Each drive wheel of a warehouse carrier needs a hub under a polyurethane tread, 160 mm outside and 45 wide; 600 a year. Datum is the outer face of the axle's 82 mm flange, which has a 38 mm spigot 3 long and six M6 threads on a 66 circle. Behind it a fixed bearing housing, 116 across, fills the space from 31 to 39 mm, and fixed pin heads lie 37 behind. In front, the bodywork allows 11 mm. The wheel carries 1.9 kN, turns at up to 240 rpm and takes 80 N m at peak. It must come off from outside even if it has stuck to the spigot, and the tread must not creep round or off.

The fixed housing sits where a solid wheel would be, so the hub is a dish: a 10 mm web against the flange and a rim reaching back 35 over the housing. Inside, 124 clears the 116 housing by 4 all round.

I turn it from 6061. The rim is 144 outside, so it is 10 thick and leaves 8 of polyurethane. Three grooves, 6 wide and 2.5 deep, lock the tread sideways and still leave 7.5 of metal. The rim is primed, so the bond carries the torque.

Bore and spigot centre the wheel at 38. Six countersunk M6 screws lie flush in the web; at 80 N m each takes 80 / 0.033 / 6 = 400 N, which friction between web and flange can carry. Two M6 jacking holes between them push the hub off the flange when it sticks.

The model, in CadQuery:

```python
"""Wheel hub. Its rim is knurled all over, grooved, and primed to bond the tread.

z = 0 is the outer face of the chassis's side plate, 39 behind the outer face of the axle's flange, and z runs outward.
"""

import cadquery as cq

WHEEL_W = 45
WHEEL_FACE_X = 325
RAIL_X = {"front": 270, "rear": 266}  # middles of the side plates
RAIL_T = 12
FRONT_RAIL_X = RAIL_X["front"] - RAIL_T // 2  # inner faces
RAIL_OUT = FRONT_RAIL_X + RAIL_T
HUB_D, HUB_WEB, HUB_DISH_D, HUB_BORE, WHEEL_PCD = 144, 10, 124, 38, 66
JACKING_ANGLE = -30
RIM_GROOVE, RIM_GROOVES = (6, 2.5), (6, 19, 32)  # width and depth; from the inner face
HUB_FACE = WHEEL_FACE_X - RAIL_OUT
CLEARANCE = {3: 3.4, 4: 4.5, 5: 5.5, 6: 6.6, 8: 9, 10: 11}
SINK = {4: 9, 5: 11.3, 6: 13.5, 8: 18}


def turned(*profile):
    """A solid of revolution about z from corners (diameter, z)."""
    return (
        cq.Workplane("XZ")
        .polyline([(d / 2, z) for d, z in profile])
        .close()
        .revolve(360, (0, 0), (0, 1))
    )


AXLE_SEAT = HUB_FACE - HUB_WEB


def rim_grooves():
    width, depth = RIM_GROOVE
    return (
        cq.Workplane("XZ")
        .pushPoints([(HUB_D / 2 - depth, HUB_FACE - WHEEL_W + z) for z in RIM_GROOVES])
        .rect(depth, width, centered=False)
        .revolve(360, (0, 0), (0, 1))
    )


inner = HUB_FACE - WHEEL_W
hub = turned(
    (HUB_BORE + 1, AXLE_SEAT), (HUB_DISH_D - 4, AXLE_SEAT), (HUB_DISH_D, AXLE_SEAT - 2), (HUB_DISH_D, inner + 1),
    (HUB_DISH_D + 2, inner), (HUB_D, inner), (HUB_D, HUB_FACE - 0.5), (HUB_D - 1, HUB_FACE),
    (HUB_BORE + 1, HUB_FACE), (HUB_BORE, HUB_FACE - 0.5), (HUB_BORE, AXLE_SEAT + 0.5),
).cut(rim_grooves())
hub = (
    hub.faces(">Z").workplane(origin=(0, 0, HUB_FACE))
    .polarArray(WHEEL_PCD / 2, 0, 360, 6)
    .cskHole(CLEARANCE[6], SINK[6], 90)
)
hub = (
    hub.faces(">Z").workplane(origin=(0, 0, HUB_FACE))
    .polarArray(WHEEL_PCD / 2, JACKING_ANGLE, 360, 2)
    .hole(6)  # M6, for jacking the wheel off its spigot
)

result = hub
```
